This part carries a pump's impeller and turns at 1760 rpm. Positions are in mm from its coupling end.

- Coupling hub: bore 28.575, key 6.35 square, 1 to 42. The motor's shaft stops 4.5 short of this end.
- Rear lip seal: for 28.575 diameter, 69 to 75.
- Bearing 6206: bore 30, 90 to 106, floating in its housing.
- Bearing 3307: bore 35, 180.1 to 215, fixed in its housing.
- Front lip seal and rubber slinger: for 34 diameter, 224 to 253.
- Seal sleeve: bore 28, 258 to 308, stopped at 258.
- Impeller: bore 22, key 6 × 6, 308 to 358, clamped against the sleeve by a washer that reaches back to 356.5.
- Torque: 40.5 N m, 81 at starting.
- At 346: 350 N radial thrust plus 50 N weight. Axial thrust: 900 N toward the coupling.
- Radial thrust may bend it 0.05 at the mechanical seal, at 285.
- Water wets the impeller's seat.
- 300 a year.

Stiffness at the seal sets the diameters. A plain 30 mm bar would bend about 0.04 mm there under 350 N, and a 25 mm one about 0.08 mm. So the shaft is 28 mm under the sleeve, 34 to 35 mm through the fixed bearing and 37 mm between the bearings. Strength follows: in the 21.4 mm relief behind the impeller, starting gives 81,000 / 1920 = 42 MPa of shear.

Diameters step down both ways from a 44 mm collar, so each bearing goes on from its own end. The collar stops the 3307. Axial thrust pulls the other way, into a retaining ring in a 33 mm groove: 900 N / 107 mm² = 8 MPa. A second groove holds the 6206.

An M10 thread in the front end clamps impeller and sleeve on the shoulder. The shaft is 356 mm long and so ends 0.5 mm short of the washer.

It is turned from 420 stainless steel, because water reaches the impeller's seat. The keyseats are milled, then all seats are ground in one holding so that they run true to each other.

The part in build123d (millimetres):

```python
"""Shaft. x runs along it toward the impeller; the coupling end, from which the brief counts, lies at x = -362."""

import math
from build123d import *

M10 = (10, 1.5, 8.5)
IMPELLER_X = -16  # middle of the impeller's outlet
HUB_BACK = IMPELLER_X - 32
HUB_FRONT = IMPELLER_X + 12
HUB_NOSE = HUB_BACK - 6  # the hub's nose carries the seal's spring holder, and bears on the sleeve
SLEEVE_X = -104
BLIND_M10 = (21, 26)
FIXED_BEARING, FIXED_FRONT = (35, 80, 34.9, 49.4), -147  # 3307: bore, outside, width, over the inner ring
FREE_BEARING, FREE_X = (30, 62, 16, 40.2), -272  # 6206
FRONT_LIP = (34, 52, 8)
FIXED_CLIP = 33
FREE_CLIP = 28.6
CLIP_GROOVE = 1.6
SHAFT_END, SHAFT_TIP, SHAFT_END_D, SLEEVE_BORE, SHAFT_TIP_D = -362, HUB_FRONT - 2, 28.575, 28, 22
SHAFT_BODY_D, SHAFT_COLLAR_D, CENTRE_HOLE = 37, 44, 6.7
IMPELLER_KEY, IMPELLER_KEY_X = (6, 6, 36, 7.5), IMPELLER_X - 11  # DIN 6885: wide, high, long, floor above the axis
PUMP_KEY, PUMP_KEY_X = (6.35, 6.35, 38, 10.75), -340  # ASME B17.1, 1/4 in square
ON_FLOOR = (Align.CENTER, Align.CENTER, Align.MIN)


def outline(corners, plane=Plane.XY):
    """A closed sketch through corners (u, v) or (u, v, radius)."""
    with BuildSketch(plane) as sketch:
        Polygon(*[corner[:2] for corner in corners], align=None)
        for radius in sorted({corner[2] for corner in corners if corner[2:]}):
            rounded = [corner[:2] for corner in corners if radius in corner[2:]]
            fillet(sketch.vertices().filter_by(lambda vertex: any(math.dist(at, (vertex.X, vertex.Y)) < 0.001 for at in rounded)), radius)
    return sketch.sketch


def round_shaft(corners):
    """The half section between corners (x, r) and the shaft's axis."""
    return outline([(corners[0][0], 0), *corners, (corners[-1][0], 0)])


def tapped(thread, depth, drilled):
    """The room of a tapped hole that goes down from z = 0, with the drill's point."""
    major, _, core = thread
    with BuildPart() as hole:
        revolve(outline([(0, 1), (major / 2, 1), (major / 2, -depth), (core / 2, -depth), (core / 2, -drilled), (0, -drilled - 0.3 * core)], Plane.XZ))
    return hole.part


def ring(bore, outside, length):
    with BuildPart() as piece:
        Cylinder(outside / 2, length, align=ON_FLOOR)
        Hole(bore / 2)
    return piece.part


def key(wide, high, long, floor):
    """A parallel key with round ends, lying in its seat on top of a shaft along x."""
    with BuildPart() as piece:
        with BuildSketch(Plane.XY.offset(floor)):
            SlotOverall(long, wide)
        extrude(amount=high)
    return piece.part


FIXED_X = FIXED_FRONT - FIXED_BEARING[2]
FREE_FRONT = FREE_X + FREE_BEARING[2]
SHAFT_SEATS = {
    "coupling": (SHAFT_END, FREE_X - 6, SHAFT_END_D - 0.02),
    "free bearing": (FREE_X - 6, FREE_FRONT, FREE_BEARING[0] + 0.01),
    "fixed bearing": (FIXED_X, FIXED_FRONT + 6.5, FIXED_BEARING[0] + 0.01),
    "lip seal": (FIXED_FRONT + 6.5, SLEEVE_X, FRONT_LIP[0]),
    "sleeve": (SLEEVE_X, HUB_NOSE - 3, SLEEVE_BORE - 0.02),
    "impeller": (HUB_NOSE - 3, SHAFT_TIP, SHAFT_TIP_D - 0.02),
}
CLIP_GROOVES = [(FREE_X - CLIP_GROOVE, FREE_CLIP), (FIXED_FRONT, FIXED_CLIP)]  # rear flank, diameter
KEYSEATS = [(PUMP_KEY_X, PUMP_KEY), (IMPELLER_KEY_X, IMPELLER_KEY)]
CENTRE_DEPTH = CENTRE_HOLE / 2 / math.tan(math.radians(30))


def shaft_outline(stock=0):
    """Corners from the coupling to the impeller. Each seat has a lead-in, and a relief DIN 509 E0.6 x 0.3 at its shoulder."""
    rear, front = [], []
    for start, end, d in SHAFT_SEATS.values():
        shoulder, tip, way = (end, start, -1) if end < FIXED_X else (start, end, 1)
        r = d / 2
        seat = [(shoulder, r - 0.3, 0.6), (shoulder + way * 1.3, r - 0.3), (shoulder + way * (2.5 + 4 * stock), r + stock),
                (tip - way * (0.6 + 4 * stock), r + stock), (tip, r - 0.15)]
        if d < FREE_BEARING[0] or d == FRONT_LIP[0]:
            seat[-2:] = [(tip - way * (2 + 2.5 * stock), r + stock), (tip, r - 0.8)]
        (front if way > 0 else rear).extend(seat[::way])
    body, collar = SHAFT_BODY_D / 2, SHAFT_COLLAR_D / 2
    return [*rear, (FREE_FRONT, body - 0.3), (FREE_FRONT + 0.3, body), (FIXED_X - 16, body, 5), (FIXED_X - 10, collar),
            (FIXED_X - 0.3, collar), (FIXED_X, collar - 0.3), *front]


with BuildPart() as shaft:
    revolve(round_shaft(shaft_outline()), Axis.X)
    for x, d in CLIP_GROOVES:
        with Locations(Plane.YZ.offset(x)):
            add(ring(d, SHAFT_COLLAR_D, CLIP_GROOVE), mode=Mode.SUBTRACT)
    for x, size in KEYSEATS:
        with Locations((x, 0, 0)):
            add(key(*size), mode=Mode.SUBTRACT)
    with Locations(Plane.YZ.offset(SHAFT_TIP)):
        add(tapped(M10, *BLIND_M10), mode=Mode.SUBTRACT)
    with Locations(Plane.YZ.offset(SHAFT_END)):
        Cone(CENTRE_HOLE / 2, 0, CENTRE_DEPTH, align=ON_FLOOR, mode=Mode.SUBTRACT)

result = shaft.part
```
